This piece ties a small walking robot's chest, neck and waist together at the front, in plain view. Sizes are in mm from the chest's centre: x left, y back, z up.

- Chest plate: 41 high, front face at y -14, M2 clearance holes at x 0, z 0 and ±16.6.
- Neck beam: 27 wide, top at z 36.5, starting at y -10.5, with M3 threads at x ±5, y -6.
- Waist hub: 26 across, top at z -35, axis at y 7, four M3 threads on a 16.6 circle at 45 degrees. The same screws clamp the nose of a battery tray, 27 wide, above your piece.

Both arms held out put 0.8 N m through it about the x axis. Struts behind the chest take the stall loads. It works indoors. We need 100 a year.

Three neighbours lie in three planes: one upright, two level. A single strip folded twice reaches them all, so I use 1.5 mm 5052 aluminium, laser-cut, folded, tumbled and anodised.

The strip is 27 mm wide, like the neck beam and the tray's nose. At that section 0.8 N m gives 800 ÷ (27 × 1.5² ÷ 6) = 79 MPa, against a yield near 190 MPa. The upper lip runs back to y -2, which leaves 2.3 mm of metal behind the neck screws' holes. The foot runs to y 20, the far edge of the hub, so the hub supports it all round its screws.

In the middle the front widens to a 47 x 41 mm panel, as high as the chest plate it lies on. Three M2 screws on the centre line hold the two together. Two 8 mm holes with small ones round them complete the front. The free corners of lip and foot have 2 mm radii.

The part in build123d (millimetres):

```python
"""Breastplate. The raised centre of the chest; its upper lip takes the neck channel, its foot the waist hub."""

import math
from build123d import *

SHEET = 1.5
BEND_R = 1.5
BEND_ZONE = SHEET + BEND_R
BIG_HOLE = 8
GRID = 8.3  # four small holes on a circle of 16.6
M2_HOLE, M3_HOLE = 2.4, 3.4
EAR_ACROSS = 10
WINDOW_L = 41
HORN_FACE = 17
CRADLE_DEPTH = 32
CRADLE_MID = CRADLE_DEPTH / 2
SEAT = 14  # from the chest's centre forward to the chest plate's front face
YOKE_INSIDE = 52
YOKE_MID = YOKE_INSIDE / 2 - HORN_FACE
REACH = 29
SOLE_T = 0.5
THIGH_LEAN = 8
HUB_H = 14
HIP_Z = SOLE_T + SHEET + 3 * SEAT + 2 * REACH + 2 * REACH * math.cos(math.radians(THIGH_LEAN))
WAIST_Y = CRADLE_MID - YOKE_MID
PELVIS_TOP = HIP_Z + 31
WAIST_Z = PELVIS_TOP + HUB_H
CHEST_Z = WAIST_Z + 35
CHEST_FRONT = -SEAT
CHEST_H = WINDOW_L
BREAST_W, SPINE_W, BREAST_TOP = 47, 27, 38
BREAST_BOTTOM = WAIST_Z - CHEST_Z
BREAST_LIP_Y, BREAST_FOOT_Y, NECK_BOLT_Y = -2, 20, -6
Z = Vector(0, 0, 1)
THROUGH = 200


def sheet_section(*corners):
    """Section of folded sheet: one face runs through the corners, and the metal lies to its left."""
    points = [Vector(*c) for c in corners]
    lefts = [Z.cross(b - a).normalized() for a, b in zip(points, points[1:])]
    sides = list(zip([lefts[0], *lefts], [*lefts, lefts[-1]]))
    others = [p + (m + n) * (SHEET / (1 + m.dot(n))) for p, (m, n) in zip(points, sides)]
    with BuildSketch(mode=Mode.PRIVATE) as section:
        Polygon(*points, *others[::-1], align=None)
        for p, q, (m, n) in list(zip(points, others, sides))[1:-1]:
            outer, inner = (p, q) if m.cross(n).Z > 0 else (q, p)
            fillet(section.vertices().sort_by_distance(outer)[0], BEND_R + SHEET)
            fillet(section.vertices().sort_by_distance(inner)[0], BEND_R)
    return section.sketch


def cross_holes(x=0, y=0):
    return [(x + GRID, y), (x, y + GRID), (x - GRID, y), (x, y - GRID)]


def hole_pattern(*centres, within=THROUGH, big=BIG_HOLE):
    """A pattern about each centre: a big hole with four small ones, as far as they lie within x = +-within."""
    small = {(round(x, 3), round(y, 3)) for c in centres for x, y in cross_holes(*c) if abs(x) < within}
    with BuildSketch(mode=Mode.PRIVATE) as pattern:
        with Locations(*centres):
            Circle(big / 2)
        with Locations(*sorted(small)):
            Circle(M2_HOLE / 2)
    return pattern.sketch


def waist_pattern():
    with BuildSketch(mode=Mode.PRIVATE) as pattern:
        Circle(BIG_HOLE / 2)
        with PolarLocations(GRID, 4, 45):
            Circle(M3_HOLE / 2)
    return pattern.sketch


front = CHEST_FRONT - SHEET
with BuildPart() as breast:
    extrude(Plane.YZ * sheet_section((BREAST_LIP_Y, BREAST_TOP), (front, BREAST_TOP), (front, BREAST_BOTTOM), (BREAST_FOOT_Y, BREAST_BOTTOM)), SPINE_W / 2, both=True)
    fillet([e for e in breast.edges().filter_by(Axis.Z) if e.center().Y > front + BEND_ZONE], 2)
    with BuildSketch(Plane.XZ.offset(-front)):
        RectangleRounded(BREAST_W, CHEST_H, 1)
    extrude(amount=-SHEET)
    extrude(Plane.XZ * hole_pattern((0, GRID), (0, -GRID)), THROUGH, mode=Mode.SUBTRACT)
    extrude(Pos(0, WAIST_Y, BREAST_BOTTOM) * waist_pattern(), SHEET, mode=Mode.SUBTRACT)
    with Locations(*[(s * EAR_ACROSS / 2, NECK_BOLT_Y, BREAST_TOP) for s in (1, -1)]):
        Hole(M3_HOLE / 2, SHEET)

result = breast.part
```
